We need the bearing housing for the drive shaft of a belt axis, 400 a year. Take the shaft's middle as datum, with x toward the motor and y along the shaft: the housing stands on a plate at x = -40.5 (M5 at y ±25.75, z ±15; 5 mm dowels at y ±25.75, z 0), and holds two 6002 bearings (32 x 9) with inner faces at y ±20.5 and, between them, a pulley 35 mm in diameter and 36.2 long that goes in from above, its 30 mm belt leaving toward the plate. A motor plate closes the face at y = -31 (M5 at x ±15, z ±22), a bearing cap that at y = 31 (M3 at ±14.5 both ways), each with a 31.95 mm spigot 1.35 long, and a clear pane lies on top at z = 35 (M3 at x -27.5 and 19.5, y ±25.5); the belt pulls 1,200 N toward the plate, a second one 240 N away from it at y = -55.5.

Both bearings must lie in line, so one 32 mm bore runs right through and is finished in one pass. That rules out inner shoulders. The spigots of cap and motor plate keep the outer rings in place instead: the 10.5 mm walls leave 1.5 mm beside each 9 mm bearing, and a 1.35 mm spigot leaves 0.15 mm of play.

The block is milled from solid 6061-T6. Its pocket is open at the top for the pulley and toward the plate for the belt. It ends 22.5 mm past the shaft, 5 mm clear of the pulley's flange, with 8.5 mm corners that a long cutter can reach. An 8 mm floor and an 11 mm end wall tie the two sides together.

The main belt presses the block on its plate, so the four M5 screws do not carry its pull. The far bearing brings the most load, 746 N: on 32 x 9 mm that is 2.6 MPa.

The model, in CadQuery:

```python
"""Pulley block."""

import cadquery as cq

G14 = 13.16  # ISO 228 G1/4
PITCH = {3: 0.5, 4: 0.7, 5: 0.8, 8: 1.25, G14: 1.337, 16: 1.5}
TAP_DRILL = {3: 2.5, 4: 3.3, 5: 4.2, 8: 6.8, G14: 11.8, 16: 14.5}
LEAD_IN = 0.5
DOWEL_D = 5
DOWEL_DEPTH = 7
DOWEL_TIGHT = DOWEL_D - 0.02


def grid(xs, ys):
    return [(x, y) for x in xs for y in ys]


def both(size, middle=0):
    return middle - size, middle + size


STROKE = 600
BASE_L = STROKE + 320
PLATE_T = 12
DRIVE_X = BASE_L + 52.5
B6002 = (15, 32, 9)
BLOCK_FROM, BLOCK_TO, BLOCK_Y, BLOCK_Z = BASE_L + PLATE_T - DRIVE_X, 33.5, 31, 35
POCKET_Y, POCKET_TO, POCKET_FLOOR, POCKET_R = 20.5, 22.5, -27, 8.5

# Each face of the block, with z out of the face
UP = cq.Workplane("XY", origin=(0, 0, BLOCK_Z))
BACK = cq.Workplane("ZY", origin=(BLOCK_FROM, 0, 0))
NEAR = cq.Workplane("XZ", origin=(0, -BLOCK_Y, 0))
FAR = cq.Workplane("ZX", origin=(0, BLOCK_Y, 0))

# Points in the plane of their face
BLOCK_SCREWS = grid(both(15), both(25.75))
BLOCK_DOWELS = grid([0], both(25.75))
BLOCK_SCREW_THREAD, PANE_THREAD, BEARING_CAP_THREAD = 11, 6, 7
PANE_SCREWS = grid((-27.5, 19.5), both(25.5))
BEARING_CAP_SCREWS = grid(both(14.5), both(14.5))
MOTOR_PLATE_SCREWS = grid(both(15), both(22))


def pilot_depth(size, thread):
    return thread + 2.5 * PITCH[size]


def tapped(body, face, points, size, thread):
    """Blind threads, with the tap drill running on below them."""
    return (
        body.copyWorkplane(face)
        .pushPoints(points)
        .cboreHole(TAP_DRILL[size], size, thread, pilot_depth(size, thread))
    )


def pin_holes(body, face, points, d, depth):
    return (
        body.copyWorkplane(face)
        .pushPoints(points)
        .cskHole(d, d + 2 * LEAD_IN, 90, depth)
    )


pocket = (
    cq.Workplane("XY", origin=(BLOCK_FROM, 0, POCKET_FLOOR))
    .box(
        2 * (POCKET_TO - BLOCK_FROM),
        2 * POCKET_Y,
        BLOCK_Z - POCKET_FLOOR,
        centered=(True, True, False),
    )
    .edges("|Z")
    .fillet(POCKET_R)
)

block = (
    cq.Workplane("XY", origin=(BLOCK_FROM, 0, 0))
    .box(BLOCK_TO - BLOCK_FROM, 2 * BLOCK_Y, 2 * BLOCK_Z, centered=(False, True, True))
    .cut(pocket)
)
for face in (NEAR, FAR):
    block = pin_holes(block, face, [(0, 0)], B6002[1], BLOCK_Y)
block = tapped(block, BACK, BLOCK_SCREWS, 5, BLOCK_SCREW_THREAD)
block = pin_holes(block, BACK, BLOCK_DOWELS, DOWEL_TIGHT, DOWEL_DEPTH)
block = tapped(block, UP, PANE_SCREWS, 3, PANE_THREAD)
block = tapped(block, FAR, BEARING_CAP_SCREWS, 3, BEARING_CAP_THREAD)
block = (
    block.copyWorkplane(NEAR)
    .pushPoints(MOTOR_PLATE_SCREWS)
    .hole(5, BLOCK_Y - POCKET_Y + 2)
)

result = block
```
